- The plain pivot of a small camera drum that tilts through 90 degrees; the other end is driven.
- Datum: the drum's end face, on the tilt axis; distances run outward.
- Drum: a 4 mm reamed hole through a 1.4 mm wall. Behind it the camera has an M2 thread, from 1.5 to 5 mm inside the face.
- Bearing: a 6.5 mm bore in nylon from 3.1 to 5.6 mm out. Up to there the space round the axis is 8.8 mm wide.
- A 2.7 mm dog stands on the drum 5.7 mm from the axis and must stay clear.
- Load: 19 N across the axis when the drum is driven against its stop.
- Dry, with some dust; 150 a year.

All its working faces are round and share one axis, so it is turned from bar. Brass C360 cuts cleanly and runs well, dry, in nylon.

A 3.97 mm spigot, 1.2 mm long, centres it on the drum and stops short of the camera. An 8 mm collar, 2.8 mm thick, bears on the drum's face. It passes the dog with 0.35 mm and leaves 0.3 mm of end play at the bearing. The journal is 6.45 mm in diameter and 2.4 mm long. Of that, 2.1 mm lies in the bore, and 1.8 mm without the 0.3 mm chamfer at its end, so 19 N presses with 19/(6.45 x 1.8) = 1.6 MPa.

An M2 x 6 screw goes through the middle into the camera and clamps all three. Its head is sunk in a 4.2 mm recess whose floor lies 1.5 mm from the drum, which gives 3 mm of thread in the camera and leaves a 1.1 mm wall in the journal.

The model, in CadQuery:

```python
"""Drum bush."""

import cadquery as cq

CLEAR = {1.6: 1.8, 2: 2.2, 2.5: 2.7, 3: 3.4}
GEAR_W = 2.8
JOURNAL_BORE, JOURNAL_PLAY, JOURNAL_L, JOURNAL_SEAT, JOURNAL_RECESS, BUSH_D = 6.5, 0.05, 2.4, 1.5, 4.2, 8  # in reamed bores
PILOT_BORE, PILOT_PLAY, PILOT_L = 4, 0.03, 1.2  # centres the bush on the drum
JOURNAL_D, PILOT_D = JOURNAL_BORE - JOURNAL_PLAY, PILOT_BORE - PILOT_PLAY


def journal(bush):
    """The stub that runs in the bearing."""
    return (
        bush.faces(">Z").workplane()
        .circle(JOURNAL_D / 2).extrude(JOURNAL_L)
        .faces(">Z").edges().chamfer(0.3)
    )


def pilot(bush):
    """The spigot that enters the drum, with the hole and the recess for its screw."""
    return (
        bush.faces("<Z").workplane()
        .circle(PILOT_D / 2).extrude(PILOT_L)
        .faces("<Z").edges().chamfer(0.3)
        .faces(">Z").workplane()
        .cboreHole(CLEAR[2], JOURNAL_RECESS, GEAR_W + JOURNAL_L - JOURNAL_SEAT)
    )


def make_drum_bush():
    bush = cq.Workplane("XY").circle(BUSH_D / 2).extrude(GEAR_W)
    bush = journal(bush)
    return pilot(bush)


result = make_drum_bush()
```
